- Covers the control cylinder of a compressor's intake valve and carries the solenoid valve that feeds it.
- Datum: the cylinder's axis on the joint face; z up, away from the cylinder.
- Cylinder: bore 40, its mouth chamfered to 41.6, in a square head of 62 with four M6 threads at (±24, ±24).
- Solenoid valve: male G1/8 thread, 8 long, on the axis. It opens straight into the cylinder and is carried by this thread alone.
- The piston's stem rises to 2 below the joint.
- Seal: a stock O-ring, 44 × 2.5. The cylinder's head is flat.
- Pressure: up to 10 bar, switched every few minutes. The air comes from the sump, whose safety valve opens at 14 bar; the cap must bear that too. Oily air; the valve body stays cooler than the 100 °C sump.
- 400 a year.

At 14 bar the air pushes with 1.4 × π/4 × 50² = 2.7 kN, 0.7 kN per screw. That is easy for a flat plate, so the solenoid's thread sets the thickness. At 12 mm all 8 mm of thread are held, and the tip stays 4 above the joint, 6 clear of the stem.

Taken as a disc resting on the screws, 34 from the axis, the plate bears about 1.24 × 1.4 × 34² / 12² = 14 MPa, and twice that at the port's edge.

The O-ring's groove is cut here, as the head is flat: 43 to 50 in diameter, outside the bore's chamfer and inside the screws. At 1.9 deep it squeezes the cord by 24%.

It is milled from 6061 plate, joint face first. The outline follows the 62 mm head.

CAD program (FreeCAD, mm):

```python
"""Intake cap."""

import FreeCAD as App
import Part
from FreeCAD import Vector

SIDES = (1, -1)
G18 = (9.73, 0.907)
CLEAR = {4: 4.5, 6: 6.6, 8: 9, 10: 11, 12: 14}
POSTS = [(s, e) for e in SIDES for s in SIDES]  # signs of x and y at the four corners
CAP_W, CAP_T, CAP_R, CAP_GROOVE, CAP_SCREWS = 62, 12, 7, (43, 50, 1.9), [(24 * s, 24 * e) for s, e in POSTS]  # O-ring 44 x 2.5

cap = Part.makeBox(CAP_W, CAP_W, CAP_T, Vector(-CAP_W / 2, -CAP_W / 2, 0))
corners = [e for e in cap.Edges if abs(e.BoundBox.ZLength - CAP_T) < 0.01]
cap = cap.makeFillet(CAP_R, corners)

inside, outside, depth = CAP_GROOVE
ring_groove = Part.makeCylinder(outside / 2, depth).cut(Part.makeCylinder(inside / 2, depth))

cap_screws = [Part.makeCylinder(CLEAR[6] / 2, CAP_T, Vector(x, y, 0)) for x, y in CAP_SCREWS]
solenoid_port = Part.makeCylinder(G18[0] / 2, CAP_T)

cap = cap.cut([ring_groove, *cap_screws, solenoid_port])

result = cap
Part.show(result)
```
